Six of these, 6,000 a year, carry the rear panel of a battery cabinet on the cabinet's welded steel back and bond it to earth. Measured from the back's inner face, the panel's rear must stand at 8.5 to clear screw ends behind it; the panel is 1.9 thick with 10 mm holes, and an M8 nut 6.8 high on a 1.6 washer holds it from the front. A strap pulls the panel forward with 300 N at each side, all of which may fall on one stud, and the shell is powder coated after the studs are in.

The stud has to be spacer, bolt and earth contact at once, so it is turned in one piece from S235 bar, which welds to the back.

A collar 15 across and 8.5 high sets the gap and leaves a seat 2.5 wide round the panel's hole. The M8 end stands 14 beyond it: panel, washer and nut use 10.3, and 3.7 is left over, including a 1 mm chamfer that starts the nut.

A relief of 6.2 diameter and 2.65 wide lets the threading tool run out at the collar. Panel and washer together cover 3.5, so the nut sits wholly on full thread. The relief is the weakest section, 30 mm², and 300 N puts only 10 MPa on it. Thread and collar seat are masked from the powder to keep the earth path bare.

The part in CadQuery (millimetres):

```python
"""Panel stud. An M8 stud whose collar keeps the rear panel off the back."""

import cadquery as cq

PANEL_COLLAR, PANEL_THREAD = 8.5, 14
STUD_THREAD, COLLAR_D, STUD_RELIEF, STUD_CHAMFER = 8, 15, (6.2, 2.65), 1

relief_d, relief_width = STUD_RELIEF

stud = (
    cq.Workplane("XY")
    .circle(COLLAR_D / 2)
    .extrude(PANEL_COLLAR)
    .faces(">Z")
    .workplane()
    .circle(relief_d / 2)
    .extrude(relief_width)
    .faces(">Z")
    .workplane()
    .circle(STUD_THREAD / 2)
    .extrude(PANEL_THREAD - relief_width)
    .faces(">Z")
    .edges()
    .chamfer(STUD_CHAMFER)
)

result = stud
```
